This cover shields a quadcopter's electronics from sun and knocks and carries its battery, 72 x 182 x 62 mm and 1.08 kg, which presses with up to 32 N in a full-power climb. From the aircraft's centre (x left, y aft, z from the hinge line), it stands on a plate at z = 17.5 with M3 threads below at (±32, -54) and (±32, 28); the battery is centred at y = 5 on a 1.5 mm pad, and a 25 mm strap goes round it at y = 0. Two SMA jacks sit at (±24, 179, 19), raked 26° aft, a battery socket with a 39 x 14 mm flange at (0, 128), and a USB port at the tail, y = 160 and z = -12.5; 22 mm square arms swing forward by 116° about (±74, 103), and the nose begins at y = -88. A lower plate's upper face is at z = -16, and the front arms' hinges sit between the two plates at (±61, -84). The rear hinges' bolts have heads 11 mm across and 4 mm high on the upper plate, a screw of each front hinge has its head, 5.7 mm across and 1.65 mm high, on that plate at (±47, -62.5), and leads from the nose come in through a way 17 mm wide at z = 24.6. Yearly need: 1,000.

Sunlight and 1,000 pieces a year point to moulded ASA, with 1.4 mm walls and everything inside drawn downward.

The battery lies on a raised deck at z = 29, 76 mm wide. Thin ribs under it stand on the plate, so the 32 N doesn't hang on the deck's skin. Lugs up to z = 37 keep the pack from sliding sideways. The strap passes two slots, 27 mm long, just outside the pack and crosses under the deck.

Four bosses take the screws. Each holds a metal sleeve 3.5 mm long, because plastic under a screw head creeps and the joint would loosen.

The side walls are cut away at the front hinges, as far back as y = -48.5, and round the rear hinges, where only an eave runs on over the folded arm. Round notches in the roof's edge clear the heads of the rear hinges' bolts. At the tail, two round pods give the antennas slanted seats 2.5 mm thick, with 6.5 mm holes drilled afterwards in a jig. An opening in the end wall reaches the USB port.

The model, in CadQuery:

```python
"""Shell. Air leaves under the pods."""

import math
import cadquery as cq

FRONT_PIVOT = (61, -84)
FRONT_HEADING = -40
REAR_PIVOT = (74, 103)
REAR_HEADING = 38
REAR_LEAN = 3  # of a rear pivot about its arm; it lifts the folded propeller over the front one
FIT = 0.3
DRAFT, RIB_DRAFT, SHUT_OFF = 1, 0.5, 3  # of walls, of ribs and bosses, and of notches where the halves of a mould meet
ROOT_R = 0.6  # in the inside corners of mouldings
M3_CLEAR = 3.4
M3_HEAD_ROOM = 6.6
FORK_H, PLATE_T = 32, 1.5  # space between the two plates, and their thickness
INNER = FORK_H / 2  # inner faces of the plates
OUTER = INNER + PLATE_T
BODY_HALF, TAIL_HALF, WING, WALL = 45.5, 48.5, 16.5, 1.4  # at the foot of the shell; a wing lies along each rear fork
BODY_FRONT, TAIL_FULL, TAIL_END = -88, 126, 160
BOTTOM_INSET = 0.5
FRAME_X = 32
FRAME_YS = (-54, 28, 67)
DECK_POSTS = [(x, y) for y in FRAME_YS[:2] for x in (-FRAME_X, FRAME_X)]  # threaded posts under the upper plate, for this cover's screws
PIVOT_HEAD = (11, 4)
FRONT_BACK = -29
REAR_BACK = -36
FORK_NOSE = 12
FORK_BACK_SCREWS, FORK_SIDE_SCREW = (4.5, (-7.5, 8.5)), (-9.5, 8)  # from the back, and their v; u and v
ROOF, DECK, DECK_HALF, DECK_END = 22.5, 29, 38, 102
GUIDE_Y, GUIDE_L, GUIDE_TOP = -38, 44, 37
FLANK_FRONT, WING_END, WING_EAVE = -48.5, -23, (-7, 13.5)  # the wall runs from this y to this u of the rear hinge; only its eave goes on over the folded arm
WING_TIP, TAIL_RIB = [(-3, -WING), (4, -12), (4, 4), (-3, 20)], (47.6, 106)  # u, v; x and first y of the wall behind a rear fork
BOSS_D, RIB_FROM, RIB_T = 9.5, 12, 1  # round the four deck screws
RIM, SHELL_FOOT = OUTER + FIT, FIT - INNER  # the shell stands on its bosses and ribs, and clears both plates
LIMITER = (4.8, M3_CLEAR, 3.5)  # a metal sleeve in each boss, so that these screws clamp the upper plate to the posts
SHELL_SEAT = OUTER + LIMITER[2]
BATTERY = (72, 182, 62)
DECK_HOLE, DECK_HOLE_Y = 6, 57  # where the sprue is drilled out, under the pack
STRAP_W = 25
STRAP_Y = 0
STRAP_LIP = 41
STRAP_SLOT = 2.2
ANTENNA_AT, ANTENNA_RAKE, POD_D, POD_FLOOR = (24, 179, 19), 26, 19, 2.5
SMA_HOLE = 6.5
XT90_Y = 128
XT90_FLANGE = (39, 14, 2.5)
CABLE_GATE, GATE_Z = (17, -103), 24.6  # width and first y of the way from nose to bay; height of the leads in it
SERVICE = (22, 12, 7)
USB_ROOM = 14


def rounded(work, corners, inset=0):
    """Draws a polygon; a third number rounds that corner. An inset moves a counterclockwise one inward."""
    stops = []
    for before, corner, after in zip(corners[-1:] + corners[:-1], corners, corners[1:] + corners[:1]):
        place = cq.Vector(*corner[:2])
        a = (place - cq.Vector(*before[:2])).normalized()
        b = (cq.Vector(*after[:2]) - place).normalized()
        place = place + cq.Vector(-a.y - b.y, a.x + b.x) * (inset / (1 + a.dot(b)))
        if len(corner) == 3:
            turn = math.atan2(a.cross(b).z, a.dot(b))
            radius = corner[2] - math.copysign(inset, turn)
            reach = radius * math.tan(abs(turn) / 2)
            middle = place + (b - a).normalized() * (radius * (1 / math.cos(turn / 2) - 1))
            stops.append([place - a * reach, middle, place + b * reach])
        else:
            stops.append([place])
    work = work.moveTo(stops[0][-1].x, stops[0][-1].y)
    for stop in stops[1:] + stops[:1]:
        work = work.lineTo(stop[0].x, stop[0].y)
        if len(stop) == 3:
            work = work.threePointArc((stop[1].x, stop[1].y), (stop[2].x, stop[2].y))
    return work.close()


def both_sides(half):
    """The corners of the +x half, and their mirror image."""
    return half + [(-c[0], *c[1:]) for c in reversed(half)]


def slope(angle):
    return math.tan(math.radians(angle))


def tapered(corners, start, end, angle=DRAFT, inset=0):
    """A prism with draft: it shrinks from the first level toward the second."""
    foot = rounded(cq.Workplane("XY", origin=(0, 0, start)), corners, inset)
    return rounded(foot.workplane(offset=end - start), corners, inset + (end - start) * slope(angle)).loft(ruled=True)


def tapered_discs(d, start, end, places, angle):
    cone = cq.Solid.makeCone(d / 2, d / 2 - (end - start) * slope(angle), end - start)
    return cq.Workplane("XY", origin=(0, 0, start)).pushPoints(places).eachpoint(lambda loc: cone.moved(loc))


def panel(x, y):
    """The corners of a rectangle between two values on each axis."""
    return [(min(x), min(y)), (max(x), min(y)), (max(x), max(y)), (min(x), max(y))]


def block(x, y, z):
    """A box between two values on each axis."""
    box = cq.Workplane("XY").box(abs(x[1] - x[0]), abs(y[1] - y[0]), abs(z[1] - z[0]))
    return box.translate((sum(x) / 2, sum(y) / 2, sum(z) / 2))


def flank(half, tip, root):
    """One side of a rib or boss, from its tip to the wall: with draft, and rounded at its root."""
    foot = half + abs(root - tip) * slope(RIB_DRAFT)
    return [(half, tip), (foot, root, ROOT_R), (foot + 1, root), (foot + 1, root + math.copysign(1, root - tip))]


def span(size, middle=0):
    return middle - size / 2, middle + size / 2


def at_hinge(u, v, pivot, heading):
    c, s = math.cos(math.radians(heading)), math.sin(math.radians(heading))
    return pivot[0] + u * c - v * s, pivot[1] + u * s + v * c


def at_front(u, v, *radius):
    """A place at the front left hinge, in the body's plan."""
    return (*at_hinge(u, v, FRONT_PIVOT, FRONT_HEADING), *radius)


def at_rear(u, v, *radius):
    return (*at_hinge(u, v, REAR_PIVOT, REAR_HEADING), *radius)


def where_x(x, v, pivot, heading):
    """How far along a hinge its line v meets the body's line x."""
    return (x - pivot[0] + v * math.sin(math.radians(heading))) / math.cos(math.radians(heading))


def fork_screws(back):
    behind, across = FORK_BACK_SCREWS
    return [(back + behind, v) for v in across] + [FORK_SIDE_SCREW]


PILOT_SHIFT = (INNER + PLATE_T / 2) * slope(REAR_LEAN)  # where a leaning pivot passes a plate
TOP_PIVOTS = both_sides([FRONT_PIVOT, at_rear(0, PILOT_SHIFT)])
FORK_SCREWS = both_sides([at_front(u, -v) for u, v in fork_screws(FRONT_BACK)] + [at_rear(*p) for p in fork_screws(REAR_BACK)])
ANTENNA_PLACES = [
    cq.Plane(
        origin=(s * ANTENNA_AT[0], *ANTENNA_AT[1:]),
        xDir=(1, 0, 0),
        normal=(0, math.sin(math.radians(ANTENNA_RAKE)), math.cos(math.radians(ANTENNA_RAKE))),
    )
    for s in (-1, 1)
]


def shell_plan():
    """The shell's outline at its foot, with the wings and the two pods of the antennas."""
    (inner, outer), end = span(POD_D, ANTENNA_AT[0]), ANTENNA_AT[1] + POD_D / 2
    half = [(BODY_HALF, BODY_FRONT - BOTTOM_INSET), at_rear(where_x(BODY_HALF, -WING, REAR_PIVOT, REAR_HEADING), -WING, 3), *[at_rear(*p) for p in WING_TIP],
            (TAIL_HALF, TAIL_FULL), (TAIL_HALF, TAIL_END, 3), (outer, TAIL_END, 2), (outer, end, POD_D / 2 - 1), (inner, end, POD_D / 2 - 1), (inner, TAIL_END, 2)]
    return both_sides(half)


def plinth(inset):
    """The raised deck under the battery."""
    lean = [(z - SHELL_FOOT - inset) * slope(DRAFT) for z in (ROOF, DECK)]
    low = panel(span(2 * (BODY_HALF - lean[0] - inset)), (BODY_FRONT - BOTTOM_INSET + lean[0] + inset, DECK_END + 5 - inset))
    high = panel(span(2 * (DECK_HALF - inset)), (BODY_FRONT - BOTTOM_INSET + lean[1] + inset, DECK_END - inset))
    foot = rounded(cq.Workplane("XY", origin=(0, 0, ROOF - inset)), low)
    deck = rounded(foot.workplane(offset=DECK - ROOF), high).loft(ruled=True)
    if inset:
        deck = deck.faces(">Z").edges().fillet(2 * ROOT_R)
    return deck


def battery_guide(inset):
    """A rounded lug on the deck's shoulder, or the room in it."""
    inner, half, low, top = BATTERY[0] / 2 + inset, GUIDE_L / 2 - inset, ROOF - 2 * WALL, GUIDE_TOP - inset
    profile = [(-half, low), (half, low), (half - 6, top, 12 - inset), (6 - half, top, 12 - inset)]
    guide = rounded(cq.Workplane("YZ"), profile).extrude(BODY_HALF)
    guide = guide.intersect(tapered(panel((inner, BODY_HALF - 1.3 - inset), span(2 * GUIDE_L)), low, GUIDE_TOP + 1))
    guide = guide.faces(">X").edges().filter(lambda e: e.Center().z > ROOF).fillet(5 - inset)
    if inset:
        guide = guide.faces("<X").edges().filter(lambda e: e.Center().z > ROOF).fillet(ROOT_R)
    return guide


def shell_body(inset):
    """The shell as a solid, or the room in it."""
    body = tapered(shell_plan(), SHELL_FOOT, ROOF - inset, inset=inset)
    floor = POD_FLOOR * inset / WALL
    for place in ANTENNA_PLACES:  # the seats of the antennas slant
        seat = cq.Workplane(place).workplane(offset=-floor)
        body = body.cut(rounded(seat, panel(span(2 * POD_D), (-16, POD_D))).extrude(POD_D + floor))
    if inset:  # rounded wherever the roof meets a wall
        end = DECK_END + 5 - inset
        under_deck = body.intersect(block(span(2 * BODY_HALF), (end - 400, end), span(100)))
        body = body.faces().filter(lambda f: f.normalAt().z > 0.5).edges().fillet(ROOT_R)
        body = body.union(under_deck)
    body = body.union(plinth(inset))
    guide = battery_guide(inset)
    for turn in (0, 180):
        body = body.union(guide.rotate((0, 0, 0), (0, 0, 1), turn).translate((0, GUIDE_Y, 0)))
    return body


def shell_room():
    """All that opens downward: the room, and the notches for plates, hinges, cables and the service port."""
    eave, tail = at_rear(WING_EAVE[0], 4 - WING), TAIL_FULL - 2
    hinge = [eave, at_rear(WING_EAVE[0], -WING - 6), at_rear(FORK_NOSE, -WING - 6), at_rear(FORK_NOSE, 28), (TAIL_HALF + 6, tail), (BODY_HALF - 3, tail), (BODY_HALF - 3, REAR_PIVOT[1])]
    swing = [at_rear(u, v) for u, v in ((WING_END, 4 - WING), (WING_END, -WING - 6), (0, -WING - 6), (0, 4 - WING))]
    room = (
        shell_body(WALL)
        .union(tapered(panel(span(4 * DECK_HALF), (BODY_FRONT - 8, FLANK_FRONT)), SHELL_FOOT, RIM, SHUT_OFF))
        .union(tapered(panel(span(CABLE_GATE[0]), span(10, BODY_FRONT)), OUTER, GATE_Z + 1.1, SHUT_OFF))
        .union(tapered(panel(span(USB_ROOM), span(10, TAIL_END)), SHELL_FOOT, SERVICE[2] + SHELL_FOOT, SHUT_OFF))
        .union(tapered_discs(M3_HEAD_ROOM, OUTER, OUTER + 2.3, [p for p in FORK_SCREWS if p[1] < 0 and abs(p[0]) > BODY_HALF], SHUT_OFF))
        .union(tapered_discs(PIVOT_HEAD[0] + 2.5, OUTER, ROOF + 1, [p for p in TOP_PIVOTS if p[1] > 0], SHUT_OFF))
    )
    for side in (-1, 1):
        for corners, top in ((hinge, RIM), (swing, WING_EAVE[1])):
            room = room.union(tapered([(side * x, y) for x, y in corners[::side]], SHELL_FOOT, top, SHUT_OFF))
        tail_rib = cq.Workplane("XZ", origin=(-side * TAIL_RIB[0], TAIL_RIB[1], 0))
        room = room.cut(rounded(tail_rib, both_sides(flank(WALL / 2 - 0.1, SHELL_FOOT, ROOF - WALL))).extrude(TAIL_RIB[1] - TAIL_FULL - 1))
        for y in (DECK_POSTS[0][1], DECK_POSTS[-1][1], DECK_END - 8):  # ribs carry the battery down to the plate
            rib = cq.Workplane("YZ", origin=(side * RIB_FROM, y, 0))
            room = room.cut(rounded(rib, both_sides(flank(RIB_T / 2, OUTER, DECK - WALL))).extrude(side * (FRAME_X - RIB_FROM)))
    for x, y in DECK_POSTS:
        profile = [(0, OUTER), *flank(BOSS_D / 2, OUTER, DECK - WALL), (0, DECK - WALL + 1)]
        room = room.cut(rounded(cq.Workplane("XZ", origin=(x, y, 0)), profile).revolve(360, (0, 0, 0), (0, 1, 0)))
    return room


def shell_moulding():
    shell = shell_body(0).cut(shell_room())
    shell = shell.cut(cq.Workplane("XY", origin=(0, 0, OUTER)).pushPoints(DECK_POSTS).circle(LIMITER[0] / 2).extrude(SHELL_SEAT - OUTER))
    shell = shell.cut(tapered_discs(M3_HEAD_ROOM, SHELL_SEAT, DECK, DECK_POSTS, -RIB_DRAFT))
    for side in (-1, 1):
        shell = shell.cut(block((side * STRAP_LIP, side * (STRAP_LIP + STRAP_SLOT)), span(STRAP_W + 2, STRAP_Y), (OUTER, DECK)))
    flange = (
        cq.Workplane("XY", origin=(0, XT90_Y, OUTER))
        .rect(XT90_FLANGE[0] + 1, XT90_FLANGE[1] + 1)
        .extrude(ROOF - OUTER)
        .edges("|Z")
        .fillet(3)
    )
    return shell.cut(flange)


shell = shell_moulding()
shell = shell.cut(cq.Workplane("XY", origin=(0, DECK_HOLE_Y, DECK - WALL)).circle(DECK_HOLE / 2).extrude(WALL))
for place in ANTENNA_PLACES:
    shell = shell.cut(cq.Workplane(place).workplane(offset=-POD_FLOOR - 1).circle(SMA_HOLE / 2).extrude(POD_FLOOR + 2))

result = shell
```
